Children fit and remove the wheels of this toy car themselves, so the link between gearbox and wheel has to work by hand alone: below 60 N to push or pull, and never below 10 N, or a wheel could come off when the car is lifted.

Datum is the joint between the two. Inward, the gearbox shaft has a cross-shaped socket 7.9 mm deep. Outward, the wheel's hub has the same hole, 7.8 mm through. Both are 4.8 mm across with 1.8 mm slots, and their width varies by 0.04 mm either way between mouldings. Ends may stand out of the hub by 0.5 mm.

It transmits 60 mN m stalled, and carries 1.2 N from the wheel's middle plane, 11 mm outward. Four a car, 80,000 a year.

The hard part is the band of forces. A plain press fit that still grips in the widest hole would jam in the tightest. So the cross is 4.6 mm over its ribs, which are 1.7 mm wide, and slides freely even in the tightest hole, where only a thin ridge on each rib grips. The ridges are 0.25 mm wide and reach 4.9 mm across. With 0.04 mm of tolerance on hole and ridge, the overlap runs from 0.02 to 0.18 mm, and the narrow ridge crushes where it is largest. I estimate 12 to 46 N, to be tested, as long as the ridges alone touch.

That is why the cross is so slim. The ridges stand 0.15 mm above the ribs, and the largest overlap is 0.09 mm a side. A cross of 4.74 mm also slides freely in a hole of nominal size, but leaves the ridges only 0.08 mm. At 0.04 mm over size, in a hole 0.04 mm under, it binds by 0.02 mm over its whole ribs, and the push can then pass 60 N. With 4.6 and 1.7 mm, the tightest pair keeps 0.12 mm of play over the ribs and 0.02 mm in the slots.

Both ends are alike, 15.8 mm in all, so it cannot go in the wrong way round. Each tip has a 0.5 mm lead-in, and the ridges have ramps.

The wheel's load bends it by 1.2 x 11 = 13 N mm on about 6 mm³, or 2 MPa. The stalled torque counts for more: 60 x 1.7 / 12.3 = 8 MPa in shear. Acetal is tough and slides well. The mould parts along the axis, with the gate on one end face.

CAD program (build123d, mm):

```python
"""Wheel axle."""

from functools import cache
from build123d import *

PITCH = 8.0
CROSS_D, CROSS_RIB = 4.8, 1.8
GRIP = 0.06  # default interference of the ridges; this axle uses WHEEL_GRIP instead
AXLE_PLAY, RIDGE_W, RIDGE_L = 0.06, 0.6, 2.4  # default play of the cross in its hole, and the ridge's default width and its length; this axle uses WHEEL_PLAY for the play and WHEEL_RIDGE_W for the width
WHEEL_GRIP, WHEEL_RIDGE_W = 0.1, 0.25  # the wheel axle's ridges are taller and narrower: they grip in the widest hole and crush in the tightest
WHEEL_PLAY, WHEEL_TRIM = 0.1, 0.1  # play of its ribs in the slots, and what comes off over the ribs besides: the ridges alone touch, even in the tightest hole
PIN_L = 7.9
FLIP = Rot(180, 0, 0)


@cache
def cross(more=0.0, trim=0.0):
    """The section of a cross hole, or with more below zero, of the axle that grips in it; trim shortens the ribs alone."""
    with BuildSketch() as section:
        Rectangle(PITCH, CROSS_RIB + more)
        Rectangle(CROSS_RIB + more, PITCH)
        fillet(section.vertices().sort_by_distance((0, 0, 0))[:4], 0.3)
        Circle((CROSS_D + more - trim) / 2, mode=Mode.INTERSECT)
    return section.sketch


@cache
def axle_end(length=PIN_L, grip=GRIP, ridge=RIDGE_W, play=AXLE_PLAY, trim=0.0):
    """A cross axle from z = 0, with a lead-in at its tip and a ramped crush ridge on each rib."""
    r, crest, middle = (CROSS_D - play - trim) / 2, (CROSS_D + grip) / 2, PITCH / 2
    with BuildPart() as ridges:
        with BuildSketch(Plane.XZ):
            Polygon((r - 0.1, middle - RIDGE_L / 2 - 0.8), (crest, middle - RIDGE_L / 2), (crest, middle + RIDGE_L / 2), (r - 0.1, middle + RIDGE_L / 2 + 0.8), align=None)
        revolve(axis=Axis.Z)
        with BuildSketch():
            Rectangle(PITCH, ridge)
            Rectangle(ridge, PITCH)
        extrude(amount=length, mode=Mode.INTERSECT)
    with BuildPart() as end:
        extrude(cross(-play, trim), length)
        with BuildSketch(Plane.XZ):
            Polygon((r - 0.5, length), (r + 0.5, length - 1), (r + 0.5, length), align=None)
        revolve(axis=Axis.Z, mode=Mode.SUBTRACT)
        add(ridges.part)
    return end.part


with BuildPart() as axle:
    with Locations(Pos(), FLIP):
        add(axle_end(grip=WHEEL_GRIP, ridge=WHEEL_RIDGE_W, play=WHEEL_PLAY, trim=WHEEL_TRIM))

result = axle.part
```
